A coiled bundle of air hoses pulls on a robot's gripper whenever the wrist turns, and the push-in fittings on the air manifold must not feel it. The part holds the bundle's clip, which has one M5 screw, 66 mm to the side of the manifold's centre. It is fixed to the manifold's end face, 44 × 16 mm, by two M3 threads 8 mm apart across the 16 mm width, in line with the clip. Allow 30 N of pull in any direction. It swings close to the forearm, so it should be no bulkier than it must. 400 a year, in coolant mist.

The clip and both threads lie on one line, so a straight flat strip will do, laser cut from 3 mm S235 and painted.

The worst pull is square to the sheet and away from the manifold. It bends the strip at the outer M3 hole, 62 mm from the clip, where 12.6 mm of width is left. That is 30 × 62 / (12.6 × 3² / 6) = 98 MPa, well under the steel's 235 MPa.

The strip is 84 mm long. It runs 10 mm past the manifold's centre at one end and 8 mm past the clip's hole at the other, and its corners are rounded to 4 mm so that they don't cut a hose. Two 3.4 mm holes take the M3 screws, which also keep it from turning, and a 5.5 mm hole takes the clip's screw.

CAD program (build123d, mm):

```python
"""Loom stay."""

from functools import cache
from typing import NamedTuple
from build123d import *

UP = 1
PITCH = {3: 0.5, 4: 0.7, 5: 0.8, 6: 1.0, 8: 1.25, 10: 1.5, 12: 1.75, 16: 2.0}  # ISO coarse threads
CLEAR = {3: 3.4, 4: 4.5, 5: 5.5, 6: 6.6, 8: 9, 10: 11, 12: 13.5, 16: 18}  # clearance holes


class Holes(NamedTuple):
    """Like holes in one face. kind: through, blind, tapped, tapped through or reamed."""

    plane: Plane
    side: int
    spots: list
    d: float
    depth: float
    kind: str = "through"
    sink: tuple = (0, 0)  # counterbore: diameter, depth
    fine: float = 0  # pitch of a fine thread
    lead: float = 0  # chamfer at the mouth

    @property
    def pitch(self):
        return self.fine or PITCH[self.d]

    @property
    def core(self):
        return round(self.d - self.pitch, 1)

    @property
    def drilled(self):
        return self.depth + {"tapped": 2 * self.pitch if "tapped" in self.kind else 0, "reamed": 1}.get(self.kind, 0)


def at_z(z):
    return Plane.XY.offset(z)


def cut_holes(spots, d):
    with Locations(*spots):
        Circle(d / 2, mode=Mode.SUBTRACT)


SHEET = 3  # thickness of the strip
MANIFOLD = (44, 16, 50)
STAY_WIDTH, STAY_CLIP_SPOT = 16, (0, 66)  # the stay holds the air loom, and keeps its pull off the fittings
STAY_THREADS = Holes(at_z(MANIFOLD[2]), UP, [(0, -4), (0, 4)], 3, 8, "tapped")


@cache
def make_loom_stay():
    with BuildPart() as stay:
        with BuildSketch():
            with Locations((0, STAY_CLIP_SPOT[1] / 2 - 1)):
                RectangleRounded(STAY_WIDTH, STAY_CLIP_SPOT[1] + STAY_WIDTH + 2, 4)
            cut_holes(STAY_THREADS.spots, CLEAR[3])
            cut_holes([STAY_CLIP_SPOT], CLEAR[5])
        extrude(amount=SHEET)
    return stay.part


result = make_loom_stay()
```
